Where a drone's landing leg meets its skid we need a joint that can be undone to change a broken tube.

Datum: the point where both axes cross at right angles, z up the leg. Leg and skid are laminate tubes, 20 outside with 2 walls. The skid runs through, along y; the leg comes down from +z and can be cut to length. A foam sleeve, 36 outside, starts on the skid 21 mm from the datum on one side. It carries the craft, so the ground lies 18 from the skid's axis, and this joint must stay clear of it.

The leg leans 20° across the skid. A hard landing puts 450 N upright through each joint. Neither tube may turn or slide, and the thin walls mustn't be crushed at one point. Wet grass, mud and chemicals. 1,200 a year.

Laminate tubes want a long, even grip, so both seats are full bores of 20.2, with lead-ins. The skid's seat is 36 long and ends 3 short of the foam. The leg's is 34 deep, and its floor leaves 1.9 mm of metal over the skid's bore. The leg stands on that floor, so a landing presses 450 × cos 20° = 423 N straight down the tube and not on a screw.

Over its upper 20 mm the leg's socket is slit on both sides. Two M3 screws through lugs, 18.3 either side of the axis, draw it shut evenly. One M3 bolt through the skid stops it from turning and sliding.

Round the skid the body is 27 across, cut to flats of 25 for the bolt; its 13.5 radius stays 4.5 off level ground. Two crossed bores, slits and lugs at 1,200 a year suit milling from 6061-T6, tumbled and anodised.

The model, in FreeCAD:

```python
"""Skid tee."""

import FreeCAD as App
import Part
from FreeCAD import Vector
from math import sqrt

CLEAR = {3: 3.4, 4: 4.5, 5: 5.5, 6: 6.6}  # ISO 273 medium clearance holes
LEAD_IN = 0.5
TUBE_FIT = 0.2
SLIT = 2
LEG_D = 20
LUG_ROOT = 6.3
TEE_D, TEE_FLATS, TEE_L, TEE_H, TEE_FLOOR, TEE_LUG, TEE_PINCH = 27, 25, 36, 46, 12, (10, 22, 10), 18.3
X, Y, Z = Vector(1, 0, 0), Vector(0, 1, 0), Vector(0, 0, 1)
BOTH = (1, -1)


def block(xs, ys, zs):
    """A block between limits."""
    return Part.makeBox(xs[1] - xs[0], ys[1] - ys[0], zs[1] - zs[0], Vector(xs[0], ys[0], zs[0]))


def rod(at, along, d, length):
    return Part.makeCylinder(d / 2, length, at, along)


def pinch(at, along, thread, width):
    """A screw across a slit: free in the near jaw, tapped in the far one."""
    return [(at, along, CLEAR[thread], width / 2), (at, along, thread, width)]


LEG_BORE = LEG_D + TUBE_FIT


def lead_in(at, along):
    """The chamfer at the mouth of a tube seat."""
    return Part.makeCone(LEG_BORE / 2 + LEAD_IN, LEG_BORE / 2, LEAD_IN, at, along)


def barrel_face():
    """A round barrel with a lug on either side, rounded at the roots."""
    r, half, end = TEE_FLATS / 2 - 0.2, TEE_LUG[0] / 2, TEE_LUG[1]
    root_x = half + LUG_ROOT
    root_y = sqrt((r + LUG_ROOT) ** 2 - root_x ** 2)
    root = Vector(root_x, root_y, 0)
    touch = root * (r / (r + LUG_ROOT))
    way = (touch - root) * (1 / LUG_ROOT) - X
    way.normalize()
    middle = root + way * LUG_ROOT

    edges = []
    for s in BOTH:
        # up one side and across the end of the lug, then the same turned half round
        low_end, low_foot = Vector(s * half, -s * end, 0), Vector(s * half, -s * root_y, 0)
        low_middle, low_touch = Vector(s * middle.x, -s * middle.y, 0), Vector(s * touch.x, -s * touch.y, 0)
        high_touch, high_middle = touch * s, middle * s
        high_foot, high_end = Vector(s * half, s * root_y, 0), Vector(s * half, s * end, 0)
        edges += [
            Part.LineSegment(low_end, low_foot).toShape(),
            Part.Arc(low_foot, low_middle, low_touch).toShape(),
            Part.Arc(low_touch, X * (s * r), high_touch).toShape(),
            Part.Arc(high_touch, high_middle, high_foot).toShape(),
            Part.LineSegment(high_foot, high_end).toShape(),
            Part.LineSegment(high_end, Vector(-s * half, s * end, 0)).toShape(),
        ]
    return Part.Face(Part.Wire(edges))


TEE_PINCHES = [Vector(TEE_LUG[0] / 2, s * TEE_PINCH, TEE_H - TEE_LUG[2] / 2) for s in BOTH]
TEE_SLIT_END, TEE_CHEEK = TEE_H - 2 * TEE_LUG[2], 12
SKID_TEE_BORES = [bore for at in TEE_PINCHES for bore in pinch(at, -X, 3, TEE_LUG[0])] + [(Vector(TEE_FLATS / 2, 0, 0), -X, CLEAR[3], TEE_FLATS)]

# upright barrel, with lugs at the top only
barrel = barrel_face().extrude(Z * TEE_H)
for s in BOTH:
    barrel = barrel.cut(block((-TEE_D, TEE_D), sorted((s * TEE_CHEEK, s * TEE_L)), (0, TEE_H - TEE_LUG[2])))

# cross barrel with flat sides, and the cheeks that carry the upright one
flats = (-TEE_FLATS / 2, TEE_FLATS / 2)
cross = rod(Vector(0, -TEE_L / 2, 0), Y, TEE_D, TEE_L).common(block(flats, (-TEE_L, TEE_L), (-TEE_D, TEE_D)))
cheeks = block(flats, (-TEE_CHEEK, TEE_CHEEK), (0, TEE_D / 2 + 0.5))
tee = cross.fuse(cheeks).removeSplitter().fuse(barrel).removeSplitter()

# tube seats
tee = tee.cut(rod(Vector(0, 0, TEE_H), -Z, LEG_BORE, TEE_H - TEE_FLOOR))
tee = tee.cut(lead_in(Vector(0, 0, TEE_H), -Z))
tee = tee.cut(rod(Vector(0, -TEE_L / 2, 0), Y, LEG_BORE, TEE_L))
for s in BOTH:
    tee = tee.cut(lead_in(Vector(0, s * TEE_L / 2, 0), Y * -s))

# slit and screw holes
tee = tee.cut(block((-SLIT / 2, SLIT / 2), (-TEE_L, TEE_L), (TEE_SLIT_END, TEE_H)))
for at, along, d, depth in SKID_TEE_BORES:
    tee = tee.cut(rod(at, along, d, depth))

result = tee
Part.show(result)
```
